- Job: the pivot for a thin steel plate that swings about 42 degrees against a nylon lid in an extruder
- Plate: 1 mm thick, with a 2 mm hole at the pivot; the stud stays in the plate when the lid comes off, and must not stand out behind it
- Lid: a 3.1 mm socket, 2 mm deep, starting at the plate's face
- Sideways load: about 45 N, by hand, a few times a day
- Greased, at 50 °C
- 500 a year, one in each extruder

A 1 mm plate is too thin to hold a plain pin square. I step the stud: a 2.03 mm tenon, 1 mm long, is pressed into the 2 mm hole until the shoulder seats on the plate. The shoulder sets the depth and squares the stud, and the tenon ends flush behind.

The pivot end is 3.03 mm in diameter, which leaves 0.07 mm of play in the socket. It is 1.9 mm long, so it stops 0.1 mm short of the socket's floor and the plate, not the stud, meets the lid. With the end chamfer off, 45 N on 3.03 x 1.7 mm is about 9 MPa on the nylon, acceptable for a slow, greased pivot.

The part is all turned diameters, so 303 is the choice: it cuts freely and doesn't rust. Both ends have 0.2 mm chamfers to start them in their holes.

CAD program (CadQuery, mm):

```python
"""Cam stud. Its tenon is pressed into the cam plate up to the shoulder."""

import cadquery as cq

TURNED_PRESS = 0.03
PIN_D = 3
TURNED_CHAMFER = 0.2
CAM_T = 1
TENON_D = 2
CAM_STUD_L = 2.9

stud = (
    cq.Workplane("XY")
    .circle((TENON_D + TURNED_PRESS) / 2)
    .extrude(CAM_T)
    .faces(">Z")
    .workplane()
    .circle((PIN_D + TURNED_PRESS) / 2)
    .extrude(CAM_STUD_L - CAM_T)
    .faces("<Z or >Z")
    .edges()
    .chamfer(TURNED_CHAMFER)
)

result = stud
```
